190,000 of these a year will hold wires in push-in rail terminals, 38 in each distribution board.

Measure s outward from the wire's axis and h forward from the rail; the wire comes in toward falling h. The spring presses the conductor, 2.5 or 4 mm² flex, onto a copper tab whose face is at s 1.7 and which ends at h 21.5. It should press with about 10 N. The tab is bent up from a bar 1 mm thick, whose top is at h 10, or at h 9 in 6 of the 38 places. The bar has a 1 x 1 mm notch in one edge, from s -7.1 to -6.1, for anchoring you; the plastic body may support you from behind.

A pusher meets you at s -2.2, h 15.3 and moves 2.7 mm toward the rail. That must open 3.1 mm for the wire, and you must lift the pusher again. Room: s from -8.05, h up to 24.6, 4.4 mm wide. The spring needn't carry current.

With the current in the copper, the spring can be chosen for strength alone: stainless 301 strip, 0.4 mm thick and 4 mm wide, parted and bent on a multi-slide.

It is one loop with two legs. The heel runs down to the bar and ends in a tongue 0.8 mm wide, which hooks into the notch. The tongue reaches down to h 8.2, and so 0.8 mm into the lower bars too. The loop's back leans on the body, so copper and plastic share the clamp's reaction. The heel leans 4°, so that it bows too and shares the bending.

The other leg runs down beside the wire for 7.3 mm, then kinks across its path to the tab. This last straight stands 80° to the wire's axis and slopes toward the rail: a ferruled wire going in slides past it, while a pull makes its edge bite. Bare flex would splay against it, and goes in only with the pusher pressed. The pusher lands just beyond the kink.

The loop has a 1.6 mm inside radius, four times the thickness. Fully open, the strip still strains by an estimated 0.7%, so it must be hard-rolled, and opening cycles have to be tested.

CAD program (build123d, mm):

```python
"""Clamp spring. Drawn from the entry's axis. Its kinked leg presses a conductor on the bar's tab with 9 to 11 N; its heel leans, so that it bows too, and hooks into the bar."""

from math import atan2, cos, degrees, radians, sin, tan
from build123d import *

CURRENT_BAR_H = 9.5
CLAMP_FACE = 1.7
CLAMP_T = 0.4
CLAMP_LOOP = (-6, 22.5)
CLAMP_LEG = 7.3
HEEL_LEAN, LEG_LEAN, TIP_LEAN = 4, 5, 80  # of the spring's three straights, from the wire's axis
CLAMP_R = 4.5 * CLAMP_T
CLAMP_HEEL = (CLAMP_LOOP[0] - CLAMP_R / cos(radians(HEEL_LEAN)) + (CLAMP_LOOP[1] - CURRENT_BAR_H - 0.6) * tan(radians(HEEL_LEAN)), CURRENT_BAR_H + 0.6)
CLAMP_W = 4
CLAMP_TONGUE_H = 8.2
BAR_NOTCH = 1


def polar(radius, angle, about=(0, 0)):
    return about[0] + radius * cos(radians(angle)), about[1] + radius * sin(radians(angle))


def bearing(start, end):
    return degrees(atan2(end[1] - start[1], end[0] - start[0]))


def about(middle, width):
    return middle - width / 2, middle + width / 2


def bent_line(corners, close=False):
    """Lines through (point, radius) corners, each corner rounded by its own radius."""
    points, stops = [Vector(p) for p, _ in corners], []
    for k, (point, (_, radius)) in enumerate(zip(points, corners)):
        if radius:
            back, on = (points[k - 1] - point).normalized(), (points[(k + 1) % len(points)] - point).normalized()
            half = radians(back.get_angle(on)) / 2
            crown = point + (back + on).normalized() * (radius / sin(half) - radius)
            stops.append([point + back * (radius / tan(half)), crown, point + on * (radius / tan(half))])
        else:
            stops.append([point])
    with BuildLine() as line:
        for stop, following in zip(stops, stops[1:] + stops[:close]):
            if len(stop) == 3:
                ThreePointArc(*stop)
            if (following[0] - stop[-1]).length > 1e-6:
                Line(stop[-1], following[0])
    return line.wire()


def outline(*corners):
    """A polygon; a third number rounds that corner."""
    edge = bent_line([(c[:2], c[2] if len(c) > 2 else 0) for c in corners], close=True)
    with BuildSketch() as sketch:
        make_face(edge.edges())
    return sketch.sketch


def rect(x0, x1, y0, y1, radius=0):
    return outline((x0, y0, radius), (x1, y0, radius), (x1, y1, radius), (x0, y1, radius))


def strip(path, thickness, radius):
    """The section of a strip that is bent along a centre line, with one inside radius."""
    sides = []
    for side in (1, -1):
        corners = []
        for k, point in enumerate(path):
            before = bearing(path[k - 1], point) if k else bearing(point, path[1])
            after = bearing(point, path[k + 1]) if k < len(path) - 1 else before
            turn = (after - before + 180) % 360 - 180
            corner = polar(side * thickness / 2 / cos(radians(turn / 2)), before + turn / 2 + 90, point)
            corners.append((*corner, (radius if turn * side > 0 else radius + thickness) if turn else 0))
        sides.append(corners)
    return outline(*sides[0], *reversed(sides[1]))


def loop_corner(centre, radius, start, sweep):
    """Where the tangents meet at the ends of an arc that runs clockwise from an angle."""
    return polar(radius / cos(radians(sweep / 2)), start - sweep / 2, centre)


def pad(sketches, start, end, draft=0, plane=Plane.XY, mode=Mode.ADD):
    """Extrudes sketches from one level of a plane to another; with draft they narrow on the way."""
    level = plane.offset(start)
    way = level.z_dir * (1 if end > start else -1)
    faces = [level * face for sketch in (sketches if isinstance(sketches, list) else [sketches]) for face in sketch.faces()]
    faces = [face if face.normal_at().dot(way) > 0 else -face for face in faces]
    if draft:
        add([tapered(face, way * abs(end - start), draft) for face in faces], mode=mode)
    else:
        extrude(faces, amount=abs(end - start), dir=way, mode=mode)


def tapered(face, way, angle):
    with BuildPart() as prism:
        extrude(face, amount=way.length, dir=way.normalized())
        walls = [f for f in prism.faces() if abs(f.normal_at().dot(way.normalized())) < 0.5]
        draft(walls, Plane(face.center(), z_dir=way), angle)
    return prism.solid()


def pocket(sketches, start, end, draft=0, plane=Plane.XY):
    pad(sketches, start, end, draft, plane, Mode.SUBTRACT)


tongue = (CLAMP_HEEL[0] + (CLAMP_HEEL[1] - CLAMP_TONGUE_H) * tan(radians(HEEL_LEAN)), CLAMP_TONGUE_H)
kink = polar(CLAMP_LEG, 270 + LEG_LEAN, polar(CLAMP_R, LEG_LEAN, CLAMP_LOOP))
tip = polar((CLAMP_FACE - 0.04 - kink[0]) / sin(radians(TIP_LEAN)), 270 + TIP_LEAN, kink)
with BuildPart() as piece:
    pad(strip([tongue, loop_corner(CLAMP_LOOP, CLAMP_R, 180 + HEEL_LEAN, 180 + HEEL_LEAN - LEG_LEAN), kink, tip], CLAMP_T, 4 * CLAMP_T), *about(0, CLAMP_W))
    pocket(Pos(CLAMP_HEEL) * Rot(0, 0, HEEL_LEAN) * rect(*about(0, 1), -3, 0), -CLAMP_W / 2, CLAMP_W / 2 - BAR_NOTCH + 0.2)

result = piece.part
```
